An aerial mast is bolted through a hollow aluminium post. Tightening the bolts must not squash the post.

- Post: 50 square, 3 mm wall.
- At each bolt the near wall has a 12 mm hole and the far wall a 6.6 mm hole, on one axis.
- Bolt: M6, tightened to about 9 kN. Its nut, 10 across flats, sits on the near side.
- The part must go in through the near hole after the post has been welded in place.
- It stays outdoors for years, and water can get into the post.
- Two bolts per robot, ten pieces a year.

The bolt's clamping force should run through the sleeve and the far wall, and leave the near wall unloaded. From the inside of the far wall to the near face is 47 mm. I make the sleeve 47.5, so it stands 0.5 proud and the nut lands on it first.

The outside is 11.8, to slide through the 12 mm hole, and the bore is 6.6 for the bolt. Inside its chamfer the end is 10.8 across, enough for a nut of 10 across flats. Along its length the section is 75 mm², so 9 kN gives 120 MPa. Right under the nut, between the chamfers, the stress is two to four times that, so I use C45 and accept that the edge may settle a little.

Ten a year are turned from bar, with a 0.5 mm chamfer at each edge to help the sleeve in and the bolt through. Zinc plating protects it inside the damp post.

The part in build123d (millimetres):

```python
"""Post sleeve."""

from math import acos, sin, tan
from build123d import *

BOTH = (-1, 1)
CLEAR = {3: 3.4, 4: 4.5, 5: 5.5, 6: 6.6, 8: 9, 10: 11, 12: 13}
LEAD_IN = 0.5
CRUSH_D = {6: 12, 10: 16}  # holes for the sleeves that keep a bolt from crushing a tube
TUBE = 50
TUBE_WALL = 3
MAST_TUBE = 25
MAST_WALL = 2


def rounded(points, r=0):
    """A polygon whose corners have the radius r, or the radius that a point gives as its third number."""
    edges, ends = [], []
    for k, point in enumerate(points):
        here, radius = Vector(*point[:2]), point[2] if len(point) > 2 else r
        back, on = [(Vector(*points[(k + i) % len(points)][:2]) - here).normalized() for i in BOTH]
        half = acos(max(-1, back.dot(on))) / 2
        ends.append((here + back * (radius / tan(half)), here + on * (radius / tan(half))))
        if radius:
            edges.append(Edge.make_three_point_arc(ends[k][0], here + (back + on).normalized() * (radius / sin(half) - radius), ends[k][1]))
    edges += [Edge.make_line(a[1], b[0]) for a, b in zip(ends, ends[1:] + ends[:1]) if (a[1] - b[0]).length > 1e-6]
    face = Face(Wire(edges))
    return face if face.normal_at().Z > 0 else -face


def section_of(profile):
    """A turned piece's half section (radius, z), ready to revolve about z."""
    return Plane.XZ * rounded(profile)


def stepped(start, *steps):
    """The outside of a shaft from z = start through steps (diameter, to z), with a lead-in on each outside corner."""
    points, z = [], start
    for k, (d, to) in enumerate(steps):
        rises, falls = k == 0 or steps[k - 1][0] < d - 2 * LEAD_IN, k == len(steps) - 1 or steps[k + 1][0] < d - 2 * LEAD_IN
        ramp = 1 if k and abs(steps[k - 1][0] - d) < 0.1 else 0
        points += [(d / 2 - LEAD_IN, z), (d / 2, z + LEAD_IN)] if rises else [(d / 2, z + ramp)]
        points += [(d / 2, to - LEAD_IN), (d / 2 - LEAD_IN, to)] if falls else [(d / 2, to)]
        z = to
    return points


def bored(start, *steps):
    """A bore from z = start downward through steps (diameter, to z), with a lead-in at each mouth."""
    points = [(d / 2, z) for (d, to), top in zip(steps, [start] + [s[1] for s in steps]) for z in (top, to)]
    (r0, z0), (r1, z1) = points[0], points[-1]
    return [(r0 + LEAD_IN, z0), (r0, z0 - LEAD_IN), *points[1:-1], (r1, z1 + LEAD_IN), (r1 + LEAD_IN, z1)]


def spacer(d, bore, long):
    return stepped(0, (d, long)) + bored(long, (bore, 0))


POST_SLEEVE_LONG, MAST_SLEEVE_LONG = TUBE - TUBE_WALL + 0.5, MAST_TUBE - MAST_WALL + 0.5
RAIL_SLEEVE, POST_SLEEVE, MAST_SLEEVE = [spacer(CRUSH_D[d] - 0.2, CLEAR[d], long) for d, long in ((10, POST_SLEEVE_LONG), (6, POST_SLEEVE_LONG), (6, MAST_SLEEVE_LONG))]
profile = POST_SLEEVE

with BuildPart() as part:
    revolve(section_of(profile), Axis.Z)

result = part.part
```
